When one battery module lands on another, a collar on the lower one enters a well in the upper one's plug. The joint must then keep out water jets (IP55), and must open and close again whenever a module is lifted off. What is needed is the seal at the bottom of that well.

- The well's floor is flat, 44.9 x 98.9 mm, with corners of about 8 mm radius. It faces down, so the seal must stay up there by itself.
- The collar's end face is a ring, 44.1 x 98.1 mm outside and 39.2 x 93.2 mm inside. It stops 3.5 mm short of the well's floor and may be 0.6 mm off centre.
- Contact shrouds on the well's floor reach 16.6 mm from the centre across the width and 33.6 mm along the length.
- Only the module's weight closes the joint, so the seal must yield easily.
- 100,000 a year.

Weight alone closes this joint, so I choose soft silicone foam over a solid rubber ring. It is 5 mm thick and squeezed to 3.5 mm, 30%, which allows for some error in height and lets the foam recover when the module is lifted.

The shape is a plain ring, cut on a steel-rule die and stuck to the well's floor. Its outside, 44.6 x 98.6 mm, nearly fills the well, so the walls place it. The window of 36 x 90 mm leaves a band 4.3 mm wide.

The collar's face is about 2.4 mm wide. With the collar 0.6 mm off centre, at least 2 mm of that face still presses on foam all round. The window's edge lies 18 mm from the centre across the width, so the ring clears the shrouds by 1.4 mm.

CAD program (OpenSCAD, mm):

```openscad
// Mating seal.

$fn = 96;

plug_foam = 5;
collar = [45, 99];
collar_r = 8;

eps = 0.01;

module rounded_rectangle(size, r) {
    offset(r)
        square([size[0] - 2 * r, size[1] - 2 * r], center = true);
}

// A rounded rectangle of sheet, with a [size, radius] window.
module flat(size, r, t, window) {
    difference() {
        linear_extrude(t)
            rounded_rectangle(size, r);
        translate([0, 0, -eps])
            linear_extrude(t + 2 * eps)
                rounded_rectangle(window[0], window[1]);
    }
}

module mating_seal() {
    flat(
        size = [for (v = collar) v - 0.4],
        r = collar_r,
        t = plug_foam,
        window = [[for (v = collar) v - 9], 4]
    );
}

mating_seal();
```
